A drone's battery, 56 x 31 mm and 88 g, is strapped onto a smooth, hard deck and must not slide when the craft brakes, rolls or pulls up with 5 N on the pack; this piece lies between the two. With the craft's centre as datum and the nose toward -y, the deck has mirrored pairs of slots that must stay open: x 1.7 to 5 at y -16 to -4.5, x 3.3 to 6.6 at y -1 to 24 for the strap, and x 2.1 to 6.5 at y 25 to 50, with slanting ends except at y = 50. The deck is at least 23.8 mm wide, a cable slot ends at y = -22.7, and 3,000 pieces are needed a year.

Grip and a little give are all that is asked, so I choose 1.5 mm chloroprene rubber sheet with an adhesive back. The strap then presses the pack into it. One stroke of a steel-rule die cuts the outline and the slots together, which is cheap at this number.

The pad is 19.6 mm wide and about 64 mm long, so it supports the pack over nearly its whole length and stays inside the deck's edges. It starts at y = -21.5, clear of the cable slot. The front and middle slots repeat those in the deck, so the strap passes straight through. At the rear pair the outline itself follows the slots' edges, with a tongue between them and a strip on each side. That saves two closed cuts. The narrowest strips beside the strap slots are 3.2 mm, enough for the sheet to be peeled and laid by hand.

CAD program (OpenSCAD, mm):

```openscad
// Battery pad.

$fn = 96;

// Corners: [x, y, radius]
FRONT_SLOT = [[1.7, -16, 0.85], [5, -12, 0.85], [5, -4.5, 0.85], [1.7, -7.5, 0.85]];
MIDDLE_SLOT = [[3.3, -1, 0.85], [6.6, 5, 2], [6.6, 18.5, 2], [3.3, 24, 0.85]];
PAD_T = 1.5;
PAD_OUTLINE = [
    [4.5, -21.5, 2], [9.8, -12.5, 4], [9.8, 36.5, 4], [5.8, 45, 0.6],
    [6.5, 25, 0.85], [2.1, 37, 3], [2.1, 42, 1]
];

function mirrored(corners) =
    [for (i = [len(corners) - 1 : -1 : 0]) [-corners[i][0], corners[i][1], corners[i][2]]];

function xy(corner) = [corner[0], corner[1]];
function unit(v) = v / norm(v);

// Points of the arc that rounds corner p between its neighbours a and b.
function corner_arc(a, p, b, r) =
    let (
        u = unit(a - p),
        v = unit(b - p),
        half = acos(u * v) / 2,
        centre = p + unit(u + v) * r / sin(half),
        start = p + u * r / tan(half) - centre,
        start_angle = atan2(start[1], start[0]),
        sweep = -sign(cross(u, v)) * (180 - 2 * half),
        steps = max(2, ceil($fn * abs(sweep) / 360))
    )
    [for (i = [0 : steps])
        let (angle = start_angle + sweep * i / steps)
        centre + r * [cos(angle), sin(angle)]];

// A face through corners [x, y, radius].
module outline(corners) {
    n = len(corners);
    polygon([
        for (i = [0 : n - 1])
            each corner_arc(
                xy(corners[(i + n - 1) % n]),
                xy(corners[i]),
                xy(corners[(i + 1) % n]),
                corners[i][2]
            )
    ]);
}

module pad() {
    linear_extrude(height = PAD_T)
        difference() {
            outline(concat(PAD_OUTLINE, mirrored(PAD_OUTLINE)));
            for (slot = [FRONT_SLOT, MIDDLE_SLOT]) {
                outline(slot);
                outline(mirrored(slot));
            }
        }
}

pad();
```
